A puppeteer's inner brow moves a light arm, which turns a sensor spindle. The arm is needed here. Distances run along it from the spindle's axis.

- It is soldered into a 3.1 mm wide slot in a brass hub. Its own axis passes 4 mm to one side of the spindle's.
- Outward, it is glued into a sleeve with a 3.1 mm bore, 17 mm deep. The sleeve is 24 mm long and its tip stands at 80 mm.
- The 0.8 mm wire that brings the skin's pull slides through the sleeve and on into the arm, as far back as 29 mm.
- A return spring's hook, of 0.25 mm wire, attaches at 12.7 mm.
- A fixed bar, parallel to the arm at rest, has its face 7 mm from the spindle's axis, on the arm's side. The arm's short end must meet it after 14° of travel.
- The skin pulls with up to 0.5 N at 96 mm. The arm's weight hangs on the skin, so keep it low.
- Twenty a year.

Tube gives the stiffness without the weight. At 3 mm outside with a 0.3 mm wall, this lever weighs 1.7 g, against 4.8 g for solid rod. Its 2.4 mm bore also lets the wire slide in, which solid rod would stop at 72 mm. C260 brass is stocked as thin tube and takes solder.

Its outer end lies at 72 mm. The sleeve's bore starts at 56 mm, so 16 mm is glued and 1 mm stays free at the bottom.

The short end is the travel stop, and geometry sets its length. With the lever's far side 5.5 mm from the spindle's axis, the corner reaches the 7 mm face at 14° when the tail is (7 − 5.5 cos 14°) / sin 14° = 6.9 mm long. The tube is therefore 78.9 mm in all.

A 1 mm cross hole at 12.7 mm takes the hook. It runs parallel to the spindle, so it lies near the neutral axis when the skin bends the lever. At the hub, 0.5 N × 96 mm gives about 31 MPa.

Sawing to length and one drilled hole finish it.

The model, in OpenSCAD:

```openscad
// Short lever.

$fn = 96;

BAR_FACE = 7;
BAR_SCREW_PITCH = 12.7;
LEVER_D = 3;
LEVER_WALL = 0.3;
LEVER_OFFSET = 4;
LEVER_RANGE = 14;
LEVER_TAIL = (BAR_FACE - (LEVER_OFFSET + LEVER_D / 2) * cos(LEVER_RANGE)) / sin(LEVER_RANGE);
SLEEVE_L = 24;
SLEEVE_BORE_L = 17;
SLEEVE_TIP = 80;  // from the spindle
SPRING_X = BAR_SCREW_PITCH;
LEVER_END = SLEEVE_TIP - SLEEVE_L + SLEEVE_BORE_L - 1;
HOOK_HOLE = 1;
eps = 0.01;

module lever() {
    difference() {
        translate([0, 0, -LEVER_TAIL])
            linear_extrude(LEVER_TAIL + LEVER_END)
                difference() {
                    circle(d = LEVER_D);
                    circle(r = LEVER_D / 2 - LEVER_WALL);
                }
        translate([0, 0, SPRING_X])  // takes the spring's hook
            rotate([0, 90, 0])
                cylinder(d = HOOK_HOLE, h = LEVER_D + 2 * eps, center = true);
    }
}

lever();
```
